A small servomotor's rotor runs at up to 4,000 rpm and has to be balanced in two planes. Metal may not be taken from its magnets or their core, so a part at each end of them gives the balancer something to drill.

- It sits on a ground shaft seat of 18.03 mm diameter and lies against the end of the core, to which it is also bonded.
- The magnets lie between 32 and 38.5 mm diameter. Their field must not be short-circuited at the ends.
- The rotor is pushed through a 40 mm bore, so nothing may exceed 39 mm.
- The seat extends 3 mm beyond the core.
- It warms by up to 80 K and must not come loose.
- 10,000 are needed a year.

Steel here would lead the magnets' flux round their ends, so the ring is aluminium 6061-T6, turned from bar with a reamed bore. It is a plain shape, quick to make on a bar lathe.

It is 38 mm outside, just under the magnets' crowns, and 3 mm thick to fill the seat. A 4 mm hole drilled 1.3 mm deep at full width at 15 mm radius takes out 0.06 g, a correction of 0.9 g mm, and there is room for many. It may go no deeper: the point of a common 118° drill runs 1.2 mm ahead, which leaves 0.5 mm of the ring over the core.

The 18 mm bore gives 0.03 mm of interference. Aluminium grows more than steel: 18 × 11e-6 × 80 = 0.016 mm, so about half the grip is left when hot, and the bond to the core backs it up. This needs a bore no wider than 18.00 mm: an ordinary H7 reamer may leave 18.018 mm, whose 0.012 mm of grip is gone when hot. The bore is therefore to be reamed to 17.98–18.00 mm. Edges are broken by 0.3 mm, which also starts the ring on the shaft.

CAD program (build123d, mm):

```python
"""Balance ring."""

from build123d import *

CORE_BORE = 18
BALANCE_T, BALANCE_D, BALANCE_EDGE = 3, 38, 0.3


def half_section(*points):
    """A sketch of (radius, z) points, to revolve about z."""
    with BuildSketch(Plane.XZ) as sketch:
        Polygon(*points, align=None)
    return sketch.sketch


def ring_section(bore, outside, length, edge=0.0):
    a, b = bore / 2, outside / 2
    if not edge:
        return half_section((a, 0), (b, 0), (b, length), (a, length))
    return half_section((a + edge, 0), (b - edge, 0), (b, edge), (b, length - edge), (b - edge, length), (a + edge, length), (a, length - edge), (a, edge))


section = ring_section(CORE_BORE, BALANCE_D, BALANCE_T, BALANCE_EDGE)

with BuildPart() as part:
    revolve(section, axis=Axis.Z)

result = part.part
```
